Some meters have a fifth blade, 2.4 mm thick, that only senses neutral voltage; this contact receives it. It stands on a moulded shelf with its top 31 mm above the shelf, centred on the blade. An M4 screw, 17 from that centre along the blade's width, holds it and a wire's ring terminal. Two ribs, 2 high, stand either side of the screw with 8.6 between them. Live parts lie 20 to each side of the centre, and 9.5 of air must remain. Current is a few amperes at most, but the grip has to last for years without attention. Plan on 20,000 a year.

With so little current, spring comes before conductivity. Phosphor bronze, 1.2 mm thick, does both, so the contact needs no separate spring. It is blanked along the grain, folded on a multi-slide and tinned.

The form is a U with its ends turned back inward. It is 15 mm across, which leaves over 12 to the live parts on each side. Inner bends of 2.4, twice the thickness, suit hard bronze and give the blade a rounded entry. The leaves stand only 0.6 apart, so a 2.4 mm blade pushes each of them out by 0.9; that travel keeps some pressure even if they set a little.

A tail 7.8 wide runs out from the foot between the ribs, with 0.4 on each side, so tightening the M4 screw cannot swing the contact round. The tail ends 22 from the centre.

CAD program (CadQuery, mm):

```python
"""Fifth jaw. The tail points to +y."""

import cadquery as cq

JAW_Z = 108
HAT_Z = 21
BLOCK_H = 50
BLOCK_KEY = 6
SEAT_Z = HAT_Z + BLOCK_H
JAW_LEAF = 14
FIFTH_T, FIFTH_R, FIFTH_L, FIFTH_GAP, FIFTH_SCREW, FIFTH_HOLE, FIFTH_TAIL = 1.2, 2.4, 16, 0.6, 17, 4.2, 22
FIFTH_W = FIFTH_GAP + 4 * (FIFTH_T + FIFTH_R)
FIFTH_Z = SEAT_Z + BLOCK_KEY


def bent_strip(t, r, width, height):
    """Right half of the section of a bent strip that starts at the origin, lying on the x axis."""
    outer = width / 2
    foot = outer - t - r
    low, high = t + r, height - t - r
    leaf = outer - 2 * (t + r)  # face of the leaf at the gap
    return (
        cq.Workplane("XZ")
        .moveTo(0, 0)
        .lineTo(foot, 0)
        .tangentArcPoint((outer, low), relative=False)
        .lineTo(outer, high)
        .tangentArcPoint((leaf, high), relative=False)
        .lineTo(leaf, high - JAW_LEAF)
        .lineTo(leaf + t, high - JAW_LEAF)
        .lineTo(leaf + t, high)
        .tangentArcPoint((outer - t, high), relative=False)
        .lineTo(outer - t, low)
        .tangentArcPoint((foot, t), relative=False)
        .lineTo(0, t)
        .close()
    )


jaw = (
    bent_strip(FIFTH_T, FIFTH_R, FIFTH_W, JAW_Z - FIFTH_Z)
    .extrude(FIFTH_L / 2, both=True)
    .mirror("YZ", union=True)
)

tail = (
    cq.Workplane("XY")
    .box(FIFTH_W - 2 * (FIFTH_T + FIFTH_R), FIFTH_TAIL, FIFTH_T, centered=(True, False, False))
    .edges("|Z and >Y")
    .fillet(2)
    .faces(">Z")
    .workplane(origin=(0, FIFTH_SCREW, 0))
    .hole(FIFTH_HOLE)
)

result = jaw.union(tail)
```
